This cover closes the outer side of an exoskeleton's right hip drive, keeps hands off its electronics and takes the tug of two cables, indoors. In mm from the hip axis on the drive's outer plate, x backward and y up along the drive: M3 threads lie at (86, −4), (86, 92), (47.5, 93) and (28, −20); a 44 × 94 circuit board is centred at (58, 21); an angle sensor 24 across stands 11 high on the axis, on a boss 45 across; a 6.4 mm cable arrives from behind at y = 38, another leaves forward at y = 39, and the motor's cover begins at y = 107. The plate's edge runs round circles of radius 25 on the axis, 30 at (60, −4), 7 at (91, −27), 3 at (95, 148) and 4 at (28, 147), and is hollowed with radius 30 round (−6, 74). A window in it for the motor's leads, from x = 30 to 42 and y = 76 to 97, must be covered too. One is needed per machine, 100 a year.

At 100 a year a mould doesn't pay, so the cover is sintered from PA12. That also allows the cable holds to be part of it.

The shell is 1.8 mm thick and stands 12 mm off the plate over the board. Only over the angle sensor does it rise to 15 mm, with a 1 mm ring on top. The crown is bevelled by 3 mm. Four 9 mm posts stand on the plate under the screws, so tightening them doesn't bend the shell, and the heads sit in 4 mm deep recesses.

The arriving cable enters through a spout and is tied to its roof, to keep a tug from the plug. The roof ends in a tongue 12 mm wide. If that were plain, a tug could draw the tie off its end, 4.5 mm away. So both edges of the tongue have a notch for a tie 2.5 mm wide, 1.5 mm deep, from x = 106.5 to 109.5, and the tongue goes on for 3 mm behind them. The leaving cable lies in a groove 5.8 mm high; the screws squeeze it there by up to 0.6 mm. That alone holds only a light tug, as the nearest screw is over 60 mm away. Taken as a beam 115 mm long between two posts (E 1700 MPa, I about 600 mm⁴), the cover's front edge gives 0.6 mm under 19 N, and friction of 0.3 on both sides of the cable then holds about 12 N. So a cable tie is pulled tight round the cable just inside the groove, which it can't pass. It is fitted before the cover, with its head beside the cable, toward the hip axis, as the room under the shell is only 10.2 mm high. The top edge ends at y = 102, 5 mm short of the motor's cover. A raised disc, 38 mm across, serves as a badge.

The part in CadQuery (millimetres):

```python
"""Hip side cover right.

The origin is on the hip axis in the drive's middle plane, 22 mm inside the plate's outer face; x is backward, y up along the drive.
The cover is drawn facing +z and mirrored at the end, so the finished part faces -z.
"""

from math import acos, atan2, copysign, cos, hypot, radians, sin
import cadquery as cq

HALF = 17
PLATE = 5
FACE = HALF + PLATE
FRAME_BACK = 98
BOARD_AT = (58, 21)
BUS_Y = 17
SIDE_COVER_Z, COVER_BOSS_Z, WALL = 34, 37, 1.8
HIP_COVER_SCREWS = [(86, -4), (86, 92), (47.5, 93), (28, -20)]
LEG_CABLE = 6.4  # sleeved bundle
CLEAR = {2.5: 2.9, 3: 3.4, 4: 4.5, 5: 5.5, 6: 6.6, 8: 9}


def hull(circles, z):
    """A wire drawn anticlockwise round circles (x, y, radius) at height z; a negative radius is a hollow."""
    def leaves(a, b):
        return atan2(b[1] - a[1], b[0] - a[0]) - acos((a[2] - b[2]) / hypot(b[0] - a[0], b[1] - a[1]))

    wire = cq.Workplane("XY", origin=(0, 0, z))
    for k, (x, y, r) in enumerate(circles):
        start = leaves(circles[k - 1], circles[k])
        end = leaves(circles[k], circles[(k + 1) % len(circles)])
        sweep_angle = (end - start) % copysign(radians(360), r)
        first, middle, last = [(x + r * cos(start + f * sweep_angle), y + r * sin(start + f * sweep_angle)) for f in (0, 0.5, 1)]
        wire = wire.lineTo(*first) if k else wire.moveTo(*first)
        wire = wire.threePointArc(middle, last)
    return wire.close().val()


def both(points):
    """Points (y, x) of one side, and their mirror images."""
    return [*points, *((-y, x) for y, x in reversed(points))]


def turned(*profile):
    """Revolves corners (radius, z) about z."""
    return cq.Workplane("XZ").polyline(profile).close().revolve(360, (0, 0, 0), (0, 1, 0))


HIP_COVER = [(0, 0, 24.8), (60, -4, 29.5), (FRAME_BACK - 10, -24, 9), (FRAME_BACK - 10, 93, 9), (34, 93, 9), (-6, 73.5, -30.5)]
HIP_EXIT = (9, 39)  # where the knee's cable leaves the hip cover
BUS_IN_Y, BUS_TIE_X, SPOUT_ROOF = BOARD_AT[1] + BUS_Y, 108, FACE + 8.5  # where the cable from the back enters the hip cover


def crowned(circles, inset, z0, top):
    """A cover's body: upright walls and a bevelled crown."""
    def section(more, z):
        return hull([(x, y, r - inset - more) for x, y, r in circles], z)

    return cq.Workplane(obj=cq.Solid.makeLoft([section(0, z0), section(0, top - 3), section(3, top)], True))


top = COVER_BOSS_Z
cover = crowned(HIP_COVER, 0, FACE, SIDE_COVER_Z)
cover = cover.union(turned((0, FACE + 6), (24.6, FACE + 6), (24.6, top - 3), (21.6, top), (0, top)))  # boss over the angle sensor
cover = cover.cut(crowned(HIP_COVER, WALL, FACE - 1, SIDE_COVER_Z - WALL))
cover = cover.cut(turned((0, FACE), (22.9, FACE), (22.9, top - 4), (20.7, top - WALL), (0, top - WALL)))

# screw posts
cover = cover.union(
    cq.Workplane("XY", origin=(0, 0, FACE)).pushPoints(HIP_COVER_SCREWS).circle(9 / 2).extrude(SIDE_COVER_Z - 1 - FACE)
)
cover = (
    cover.copyWorkplane(cq.Workplane("XY", origin=(0, 0, SIDE_COVER_Z)))
    .pushPoints(HIP_COVER_SCREWS)
    .cboreHole(CLEAR[3], 6.3, 4, SIDE_COVER_Z - FACE)
)

cover = cover.union(turned((11, top - 1), (14, top - 1), (14, top), (13, top + 1), (11, top + 1)))  # ring over the pivot
cover = cover.union(cq.Workplane("XY", origin=(58, 18, SIDE_COVER_Z - 1)).circle(38 / 2).extrude(2))  # badge

# clamp of the knee's cable, and stop for the cable tie just inside it
cover = cover.union(
    cq.Workplane("XY", origin=(*HIP_EXIT, FACE)).rect(7, 13).extrude(SIDE_COVER_Z - 2 - FACE).edges("|Z").fillet(1)
)
cover = cover.cut(
    cq.Workplane("XY", origin=(-8, HIP_EXIT[1], FACE - 6))
    .box(28, LEG_CABLE, LEG_CABLE - 0.6 + 6, centered=(False, True, False))
    .edges("|X")
    .fillet(2.8)
)

# spout, to whose roof the cable from the back is tied
spout = both([(11, 93), (11, 98), (6, 104), (6, BUS_TIE_X + 4.5)])
cover = cover.union(
    cq.Workplane("XY", origin=(0, BUS_IN_Y, FACE))
    .polyline([(x, y) for y, x in spout])
    .close()
    .extrude(SIDE_COVER_Z - FACE)
    .edges("|Z")
    .edges("not (<X or >X)")
    .fillet(3)
    .edges("|Z and >X")
    .fillet(2)
)
channel = both([(9, 88), (9, 97), (4, 103), (4, 104), (12, 104), (12, 120)])
cover = cover.cut(
    cq.Workplane("XY", origin=(0, BUS_IN_Y, FACE))
    .polyline([(x, y) for y, x in channel])
    .close()
    .extrude(SPOUT_ROOF - FACE)
)
# notches that keep the tie on the roof
cover = cover.cut(
    cq.Workplane("XY", origin=(BUS_TIE_X, BUS_IN_Y, SPOUT_ROOF))
    .pushPoints([(0, -5.75), (0, 5.75)])
    .rect(3, 2.5)
    .extrude(SIDE_COVER_Z - SPOUT_ROOF)
)

result = cover.mirror("XY")
```
